- Hangs under a small drone and picks up game pieces by a handle up to 7 mm thick, entering from the front. No drive.
- Datum: the pivot; y plus to the tail; z up. All in mm.
- Pivot: a steel pin, 1.5 across, in a slot 5.8 wide. The slot's front wall, at y -2.4, reaches down to z -2.8 and should stop the hook about 2 degrees forward of plumb.
- Rearward it swings to 92 degrees, where the shank meets an edge at y 9.8, z 2.0.
- Hanging, it must reach at least 73 below the pivot.
- In a landing the drone sinks while still flying, so it yields sideways to a push. The floor alone must fold the hook rearward, and folded it must fit into the 12.8 between pivot and floor.
- Load: 30 g as a rule, 5 N when it snags in flight.
- 10,000 a year.

Folding is the hard part. A plain hook has its curl ahead of the pivot, so the floor would hold it upright until it had tilted 4 degrees. A paddle 6.5 mm behind the pivot, 1.2 mm lower than the curl, touches first and turns the hook rearward. The curl takes over at about 6 degrees, past that point.

Friction works against this. If the drone could only sink straight down, the hook would stand propped at any coefficient above 6.5 / 82.6 = 0.08 on the paddle, and above 2.2 / 81.6 = 0.03 where the curl takes over; PA6 on a floor has 0.2 or more. It folds because the flying drone yields: the propped hook pushes it forward and tilts further as it goes.

The curl's mean radius is 5.6 mm, which leaves an 8.8 mm gap for the handle. Folded level, the hook lies 5.6 + 6.8 = 12.4 mm deep. Its full reach is 82.6 mm.

It is moulded flat in PA6 and parted on its middle plane, with the pivot hole along the draw. Grooves on both sides leave a 1.1 mm web between two flanges. At the start of the curl, 5 N x 5.6 mm on a modulus of 3.8 mm³ gives, with the direct pull, about 8 MPa.

The thick root, 2.3 mm ahead of the pivot, meets the slot's wall as the forward stop. A windowed fin stands on the front of the shank.

The part in FreeCAD (millimetres):

```python
"""Hook."""

import math
import FreeCAD as App
import Part
from FreeCAD import Vector

PIN_D = 1.5
HOOK_W, HOOK_TIP_W, HOOK_T, HOOK_TIP_T = 5.2, 4, 3.2, 2.4
HOOK_ROOT_FRONT = 2.3
HOOK_ROOT_L = 5
HOOK_DROP, HOOK_R, HOOK_CURL = 74.6, 5.6, 175  # to the centre of the curl, its radius and angle
FIN_T = 1.1
FIN = [(-1.2, -31.5), (-11, -38.3), (-5.2, -52), (-0.8, -71)]  # y, z from the pivot: root, apex, curve, end
FIN_WINDOW = [(-1.2, -34), (-8.4, -39), (-5.2, -45.5), (-1.2, -52)]
STAY = [(1, -46), (5.2, -55), (7.2, -65.2)]
PADDLE_Y, PADDLE_T = 6.5, 1.2
PADDLE = [(0, -64), (7, -64.2), (13, -76.2), (7, -82.4), (0, -82.6)]
PADDLE_POSTS = [-68.5, -76]


def whole(half):
    """The closed outline of which half is the +x side."""
    return [*half, *[(-x, y) for x, y in reversed(half) if x]]


def outline(points):
    """A face through the points."""
    return Part.Face(Part.makePolygon([*points, points[0]]))


def face(*curves):
    """A face inside the curves, which follow each other."""
    return Part.Face(Part.Wire([c.toShape() for c in curves]))


def slab(profile, width):
    """A profile on the YZ plane, extruded half the width to each side."""
    return profile.translated(Vector(-width / 2, 0, 0)).extrude(Vector(width, 0, 0))


def inset(points, by):
    """An open line of points on the YZ plane, moved to its right by a wall."""
    ways = [(b - a).normalize() for a, b in zip(points, points[1:])]
    normals = [Vector(0, w.z, -w.y) for w in ways]
    return [p + (m + n) * (by / (1 + m.dot(n))) for p, m, n in zip(points, [normals[0], *normals], [*normals, normals[-1]])]


def make_hook():
    """Shank, curl, fin and paddle; the origin lies on the pivot."""

    def curl(r, angle):
        a = math.radians(angle)
        return Vector(0, -HOOK_R + r * math.cos(a), -HOOK_DROP - r * math.sin(a))

    def profile(less, top, end):
        outer = HOOK_R + HOOK_TIP_T / 2 - less
        inner = HOOK_R - HOOK_TIP_T / 2 + less
        back = Vector(0, HOOK_T / 2 - less, top)
        front = Vector(0, less - HOOK_T / 2, top)
        return face(
            Part.LineSegment(back, curl(outer, 0)),
            Part.Arc(curl(outer, 0), curl(outer, end / 2), curl(outer, end)),
            Part.LineSegment(curl(outer, end), curl(inner, end)),
            Part.Arc(curl(inner, end), curl(inner, end / 2), curl(inner, 0)),
            Part.LineSegment(curl(inner, 0), front),
            Part.LineSegment(front, back),
        )

    def fin(shape):
        root, apex, curve, end = [Vector(0, y, z) for y, z in shape]
        return slab(face(Part.LineSegment(end, root), Part.LineSegment(root, apex), Part.Arc(apex, curve, end)), FIN_T)

    bottom = -HOOK_DROP - HOOK_R - HOOK_TIP_T
    groove = profile(0.7, -5, HOOK_CURL - 8).translated(Vector(FIN_T / 2, 0, 0)).extrude(Vector(HOOK_W, 0, 0))

    root = [(0, 0), (-HOOK_ROOT_FRONT, 0), (-HOOK_ROOT_FRONT, -HOOK_ROOT_L), (0, -3 * HOOK_ROOT_L)]
    p = slab(profile(0, 0, HOOK_CURL), HOOK_W)
    p = p.fuse(slab(outline([Vector(0, y, z) for y, z in root]), HOOK_W)).removeSplitter()
    taper = whole([(HOOK_W / 2 + 0.1, 1), (HOOK_TIP_W / 2, bottom)])
    p = p.common(outline([Vector(x, -20, z) for x, z in taper]).extrude(Vector(0, 40, 0)))
    p = p.fuse(Part.makeCylinder(HOOK_T / 2 + 0.6, HOOK_W + 0.2, Vector(-HOOK_W / 2 - 0.1, 0, 0), Vector(1, 0, 0)))
    p = p.removeSplitter()
    p = p.cut(groove).cut(groove.mirror(Vector(0, 0, 0), Vector(1, 0, 0)))

    stay = [Vector(0, y, z) for y, z in STAY]
    inner = inset(stay, 2)
    stay_face = face(
        Part.Arc(*stay),
        Part.LineSegment(stay[-1], inner[-1]),
        Part.Arc(*reversed(inner)),
        Part.LineSegment(inner[0], stay[0]),
    )
    p = p.fuse(fin(FIN).cut(fin(FIN_WINDOW))).fuse(slab(stay_face, FIN_T)).removeSplitter()

    plate = outline([Vector(x, PADDLE_Y + 1, z) for x, z in whole(PADDLE)]).extrude(Vector(0, -3, 0))
    corners = [e for e in plate.Edges if e.BoundBox.YLength > 2.9 and len(e.Vertexes) == 2
               and abs(e.Vertexes[0].X - e.Vertexes[1].X) < 1e-6
               and abs(e.Vertexes[0].Z - e.Vertexes[1].Z) < 1e-6
               and abs(e.CenterOfMass.x) > 1]
    plate = plate.makeFillet(2, corners)
    section = whole([
        (0, PADDLE_Y - PADDLE_T / 2 - 0.1),
        (14, PADDLE_Y - PADDLE_T / 2 + 0.1),
        (14, PADDLE_Y + PADDLE_T / 2 - 0.1),
        (0, PADDLE_Y + PADDLE_T / 2 + 0.1),
    ])
    plate = plate.common(outline([Vector(x, y, -100) for x, y in section]).extrude(Vector(0, 0, 100)))
    p = p.fuse(plate).removeSplitter()

    for z in PADDLE_POSTS:
        for w, h in ((FIN_T, 3.2), (3.2, FIN_T)):
            p = p.fuse(Part.makeBox(w, PADDLE_Y - 0.8, h, Vector(-w / 2, 0.8, z - h / 2)))
    p = p.removeSplitter()
    p = p.cut(Part.makeCylinder(PIN_D / 2 + 0.1, 10, Vector(-5, 0, 0), Vector(1, 0, 0)))
    return p.removeSplitter()


result = make_hook()
Part.show(result)
```
